- This part clamps four quadcopter arms from above and carries the electronics.
- Measure from the centre line and the arms' top face.
- Arm roots lie on the diagonals, 23 mm wide, from radius 45. M2.5 screws pass down at radius 53, 6.5 mm either side of each arm's middle.
- Upright ribs, 1.5 mm thick, stand on the diagonals from radius 41 outward and slide in from outside.
- A 54 mm square circuit board lies with its underside at 2.5 mm. It is held by M3 studs at x = ±13, y = ±22.5, whose threads must be in this part.
- Soldered pins hang up to 2 mm below the board at x = ±21, between y = ±10 and ±22.
- Two battery leads, 3.6 mm thick, cross the left edge (x about −40) at y = ±3.5. A tug on them must stop there and not at the board.
- Each arm brings a bending moment of 445 N mm.
- 10 a year, used indoors.

The arms' bending crosses the centre as pull in one plate and push in its partner below. Over the 7 mm arms that is 445 / 8 = 56 N, or about 3.5 MPa across an ear pierced by its slot and screw holes. So 1 mm sheet is ample, and 5052-H32 lets M3 nuts be pressed into four 4.2 mm holes for the board's studs.

The pins under the board decide the middle. They hang lower than the 1.5 mm gap and would short on metal. The 48 × 34 mm window therefore widens to 47 mm in a 6 mm strip at each end, where the pins are. That leaves over 3 mm of metal beside each nut hole.

Two 3.2 mm holes at x = −34, 14 mm apart, let a 2.5 mm cable tie pass round both leads, so a tug on the plug stops at the plate and not at the solder. The rib slots are 1.7 mm wide and open outward with chamfered mouths. All of it is one laser cut, then tumbled and anodised.

The model, in CadQuery:

```python
"""Upper core plate."""

import cadquery as cq

ARM_ANGLES = (45, 135, 225, 315)  # back right, back left, front left, front right
CLEAR = {2: 2.2, 2.5: 2.7, 3: 3.2}  # close clearance holes
LEAD_IN = 0.5  # half the chamfer at the mouth of each slot
ROOT_W = 23
ROOT_SCREW_R, ROOT_SCREW_Y = 53, 6.5
CORE_PLATE_T, CORE_SIDE, CORE_EAR_R = 1, 80, 60
CORE_WINDOW, PIN_WINDOW = (48, 34), (6, 47)
CLINCH_HOLE_D = 4.2
LEAD_TIE_X = -34
LEAD_TIE_SPAN = 14
RIB_T = 1.5
SLOT_PLAY = 0.2
RIB_INNER_R = 41
STACK_PITCH = (26, 45)


def core_outline(screw_hole):
    plan = cq.Workplane("XY").rect(CORE_SIDE, CORE_SIDE).extrude(CORE_PLATE_T)
    for angle in ARM_ANGLES[:2]:
        ears = cq.Workplane("XY").rect(2 * CORE_EAR_R, ROOT_W).extrude(CORE_PLATE_T)
        plan = plan.union(ears.rotate((0, 0, 0), (0, 0, 1), angle))
    plan = plan.edges("|Z").fillet(3)

    # one ear's rib slot, flared at its mouth, and its two screw holes
    inner = RIB_INNER_R - SLOT_PLAY
    half = (RIB_T + SLOT_PLAY) / 2
    flare = 2 * LEAD_IN
    beyond = 1  # the flare runs on past the end of the ear
    cuts = (
        cq.Workplane("XY")
        .polyline([
            (inner, -half),
            (CORE_EAR_R - flare, -half),
            (CORE_EAR_R + beyond, -half - flare - beyond),
            (CORE_EAR_R + beyond, half + flare + beyond),
            (CORE_EAR_R - flare, half),
            (inner, half),
        ])
        .close()
        .pushPoints([(ROOT_SCREW_R, -ROOT_SCREW_Y), (ROOT_SCREW_R, ROOT_SCREW_Y)])
        .circle(screw_hole / 2)
        .extrude(CORE_PLATE_T)
    )
    for angle in ARM_ANGLES:
        plan = plan.cut(cuts.rotate((0, 0, 0), (0, 0, 1), angle))
    return plan


# clears the arm sockets' soldered pins
window = (
    cq.Workplane("XY")
    .rect(*CORE_WINDOW)
    .extrude(CORE_PLATE_T)
    .union(
        cq.Workplane("XY")
        .rarray(CORE_WINDOW[0] - PIN_WINDOW[0], 1, 2, 1)
        .rect(*PIN_WINDOW)
        .extrude(CORE_PLATE_T)
    )
    .edges("|Z")
    .fillet(2.5)
)

plate = (
    core_outline(CLEAR[2.5])
    .cut(window)
    .faces(">Z")
    .workplane(origin=(0, 0, 0))
    .rarray(*STACK_PITCH, 2, 2)
    .hole(CLINCH_HOLE_D)
    .pushPoints([(LEAD_TIE_X, -LEAD_TIE_SPAN / 2), (LEAD_TIE_X, LEAD_TIE_SPAN / 2)])
    .hole(CLEAR[3])
)

result = plate
```
